- Carries and covers one white bow lamp on a remote control boat, so that the angler sees which way it points at night.
- It sits in an 8 mm hole through a 2.5 mm plastic wall and is fitted from outside.
- The light is a standard 5 mm LED, fitted from behind: a rim 5.8 across and 1 thick, then 7.6 mm of body with a round tip.
- The joint must keep out rain and waves.
- It may be knocked against a bank or a landing net.
- 4,000 a year.

One piece can be lens, seal and lamp holder if it is a clear cup with a flange. I mould it in polycarbonate, which is transparent and takes knocks.

The barrel is 7.84 mm across, so it enters the 8 mm hole with room for adhesive. The flange, 10.4 mm across, covers the hole's edge and gives the bond a face outside. Inside, the 5 mm bore is 7.8 mm deep: the LED's rim stops against the barrel's end with 0.2 mm left before its tip. The bore doesn't grip the LED, so a bead of adhesive round the rim keeps it in. The bore widens slightly towards its mouth and the barrel narrows, so the part leaves a simple two-part mould. The front is a shallow dome, 2 mm thick over the LED, and its rim stands only 1.2 mm out from the wall.

The part in CadQuery (millimetres):

```python
"""Bow lens. A flanged cup that takes a 5 mm LED from behind."""

import math

import cadquery as cq

BOW_LAMP_HOLE = 8


def dome_radius(half, rise):
    return (half ** 2 + rise ** 2) / (2 * rise)


r = BOW_LAMP_HOLE / 2 - 0.08
dome = dome_radius(5.2, 2.4)
dome_mid = (2.6, 3.6 - dome + math.sqrt(dome ** 2 - 2.6 ** 2))

lens = (
    cq.Workplane("XZ")
    .moveTo(0, 1.6)
    .lineTo(2.5, 1.6)
    .lineTo(2.56, -6.2)
    .lineTo(r - 0.07, -6.2)
    .lineTo(r, 0)
    .lineTo(5.2, 0)
    .lineTo(5.2, 1.2)
    .threePointArc(dome_mid, (0, 3.6))
    .close()
    .revolve(360, (0, 0), (0, 1))
)

result = lens
```
